Between the moulded cover and the metal floor of a spraying drone's hub, rain and hose water must be kept out along a rim that four arms interrupt. The rim is an octagon of 360 x 450 mm with corners rounded at 25 mm. Its slanted sides run from (180, 90) to (65, 225) from the centre, and its wall is 1.7 mm thick. It stops 2 mm above the floor, whose edge lies 1 mm outside it. Soft collars round the arms reach 29.1 mm to each side of the x and y axes. Screw bosses begin 1.25 mm outside the slanted sides. The cover comes off for service, and the seal stays on the floor, held by double-sided tape; 2,000 seals a year, each for one quarter.

The gap is fixed at 2 mm, so I take closed-cell foam 3 mm thick. It is squeezed by a third, enough to follow a moulded rim without bowing the cover between its screws.

The strip is 7 mm wide. It starts flush with the floor's edge, 1 mm outside the rim and just clear of the screw bosses, and runs 4.3 mm past the rim's inner face, so a cover that sits slightly off still lands on foam.

Each piece covers one quarter and ends 28.7 mm from the arms' axes. That is 0.4 mm inside the collars' flanks, so foam presses on foam and leaves no slot. A flat strip of even thickness can be turned over, and one steel-rule die serves all four quarters. The sheet is taped before cutting, and lies under the die with its tape up for two opposite quarters, and with its tape down for the other two. One whole ring would waste the sheet in its middle.

The part in CadQuery (millimetres):

```python
"""Cover gasket. A quarter of the rim, from one collar to the next."""

import cadquery as cq

HUB_X, HUB_Y, HUB_END, HUB_SIDE, HUB_CORNER = 180, 225, 65, 90, 25  # half sizes of the octagon and of its flats
GASKET_W, GASKET_T, HUB_LIP = 7, 3, 1
COLLAR_R = 28.2


def quartered(points):
    """The whole outline from the points of its first quarter, anticlockwise."""
    half = points + [(-x, y) for x, y in points[::-1]]
    return half + [(-x, -y) for x, y in half]


HUB_CORNERS = quartered([(HUB_X, HUB_SIDE), (HUB_END, HUB_Y)])


def hub_plate(inset):
    return (
        cq.Workplane("XY")
        .polyline(HUB_CORNERS)
        .close()
        .offset2D(-inset, "intersection")
        .extrude(GASKET_T)
        .edges("|Z")
        .fillet(HUB_CORNER - inset)
    )


GASKET_END = COLLAR_R + 0.5

quarter = cq.Workplane("XY", origin=(GASKET_END, GASKET_END, 0)).box(
    HUB_Y, HUB_Y, GASKET_T, centered=False
)

result = hub_plate(-HUB_LIP).cut(hub_plate(GASKET_W - HUB_LIP)).intersect(quarter)
```
